This part closes the underside of a dumbbell's cradle and carries 22.7 kg of weights to the floor. Datum: the dumbbell's axis at mid-length; X along, Y across, Z up.

1. The cover meets it at Z -62, on an outline with corners at (±204.5, ±110.5), bowed to X ±214 and waisted to Y ±102.5.
2. The cover's 2.5 mm wall has a rebate inside, 2.7 mm high. It starts 1.25 mm from the outer face and leans to 1.85 mm.
3. The cover's wells rest on it at Z -91.5.
4. Six posts on the cover end at Z -68, at (±165, ±74) and (0, ±60). They take 3.5 x 13 mm tapping screws from below.
5. A moulding stub hangs under the cover at (71, 0).
6. Four stick-on feet, 20 mm across, go near the corners.
7. Used indoors; 20,000 a year.

The base is a shallow tray with six screw points, so I mould it in ABS. Its sides fall inward from the seam, which gives them ample draft.

The floor is 2.5 mm thick with its upper face at Z -91.5, so the wells stand on it directly and the screws carry none of the weight. The sole stays wide at the corners, out to Y ±97.5, where the feet need a flat, and is waisted to ±75 between them.

A lip 2.5 mm high enters the cover's rebate with 0.2 mm of play and keeps the two walls in line. It tapers from 1.55 to 0.85 mm, thin at the edge but only a locator.

Six hollow cups rise to the posts at Z -68. Each sinks its screw's head and leaves 2.5 mm under it, so 10.5 mm of the screw enters the post. A 10 mm hole in the floor clears the stub.

The model, in CadQuery:

```python
"""Cradle base."""

from math import radians, sqrt, tan
import cadquery as cq

HEAD_GAP = 119
HEAD_T = 11
PITCH = 23
PLATE_T = 22.5
PLATE_R = 89
GAP = PITCH - PLATE_T
FIRST_X = HEAD_GAP / 2 + HEAD_T + GAP
WALL = 2
DRAFT = 1
PLAY = 0.2
CRADLE_WALL = 2.5
SOLE_Z = -PLATE_R - 2 * CRADLE_WALL
SEAM = (-62, 204.5, 110.5, 102.5, 214)
SOLE, LEG_X, KNEE, FACET_X = (SOLE_Z, 176, 97.5, 75, 193), 129, (104, 91.5), (165, 161)
POSTS = [(x, side * y) for x, y in ((-165, 74), (0, 60), (165, 74)) for side in (-1, 1)]
POST_Z = -68
CRADLE_SCREW = (3.5, 13)
CRADLE_CUP_D = 9
STEP_H, STEP_LEAN, SPRUE_ROOM = 2.5, 0.6, 10  # the stepped seam, and a hole under the top's sprue


def pins(points, d, z0, z1, taper=DRAFT):
    """A round boss or core pin at each point, d across at z0."""
    height = abs(z1 - z0)
    pin = cq.Solid.makeCone(
        d / 2, d / 2 - height * tan(radians(taper)), height, dir=cq.Vector(0, 0, z1 - z0)
    )
    return (
        cq.Workplane("XY", origin=(0, 0, z0))
        .pushPoints(points)
        .eachpoint(lambda loc: pin.moved(loc), useLocalCoordinates=True)
    )


def ring(z, x, y, waist, end, inset=0):
    """The cradle's outline at one height: waisted sides and bowed ends."""
    x, y, waist, end = x - inset, y - inset, waist - inset, end - inset
    return (
        cq.Workplane("XY", origin=(0, 0, z))
        .moveTo(-x, -y)
        .threePointArc((0, -waist), (x, -y))
        .threePointArc((end, 0), (x, y))
        .threePointArc((0, waist), (-x, y))
        .threePointArc((-end, 0), (-x, -y))
        .close()
        .val()
    )


def seam_step(inset, height, lean=STEP_LEAN):
    """What lies within the step that keeps the top's wall in line with the base's."""
    upper = ring(*SEAM, inset + lean).moved(cq.Location((0, 0, height)))
    return cq.Workplane(obj=cq.Solid.makeLoft([ring(*SEAM, inset), upper], True))


def keel(inset=0):
    """The base's outer form: it falls from the seam to a waisted sole, with a facet beside each leg."""
    bow = SEAM[2] - SEAM[3]
    radius = ((SEAM[1] - inset) ** 2 + bow**2) / (2 * bow)
    centre_y = SEAM[3] - inset + radius
    upper = [(SEAM[1] - inset, SEAM[2] - inset), *[(x, centre_y - sqrt(radius**2 - x**2)) for x in FACET_X]]
    lower = [(SOLE[1] - inset, SOLE[2] - inset), (LEG_X, SOLE[2] - inset), (KNEE[0], KNEE[1] - inset)]
    wires = []
    for (z, _, _, waist, end), points in ((SEAM, upper), (SOLE, lower)):
        (x, y), (knee_x, knee_y) = points[0], points[-1]
        line = cq.Workplane("XY", origin=(0, 0, z)).moveTo(-x, -y)
        for s in (1, -1):
            for u, v in points[1:]:
                line = line.lineTo(-s * u, -s * v)
            line = line.threePointArc((0, -s * (waist - inset)), (s * knee_x, -s * knee_y))
            for u, v in reversed(points[:-1]):
                line = line.lineTo(s * u, -s * v)
            line = line.threePointArc((s * (end - inset), 0), (s * x, s * y))
        wires.append(line.close().val())
    return cq.Workplane(obj=cq.Solid.makeLoft(wires, True))


above_floor = cq.Workplane("XY", origin=(0, 0, SOLE_Z + CRADLE_WALL)).box(
    500, 300, 50, centered=(True, True, False)
)
step = seam_step(CRADLE_WALL / 2 + PLAY, STEP_H).cut(seam_step(1.2 * CRADLE_WALL, STEP_H, -0.1))
screw_holes = (
    cq.Workplane("XY", origin=(0, 0, SOLE_Z))
    .pushPoints(POSTS)
    .circle((CRADLE_SCREW[0] + 0.8) / 2)
    .extrude(POST_Z - SOLE_Z)
)

result = (
    keel()
    .cut(keel(1.25 * CRADLE_WALL).intersect(above_floor))
    .union(step)
    .cut(pins([(FIRST_X, 0)], SPRUE_ROOM, SOLE_Z + CRADLE_WALL, SOLE_Z))
    # Cups for the screws
    .union(pins(POSTS, CRADLE_CUP_D + 2 * WALL, SOLE_Z + CRADLE_WALL, POST_Z))
    .cut(pins(POSTS, CRADLE_CUP_D, SOLE_Z, POST_Z - CRADLE_WALL))
    .cut(screw_holes)
)
```
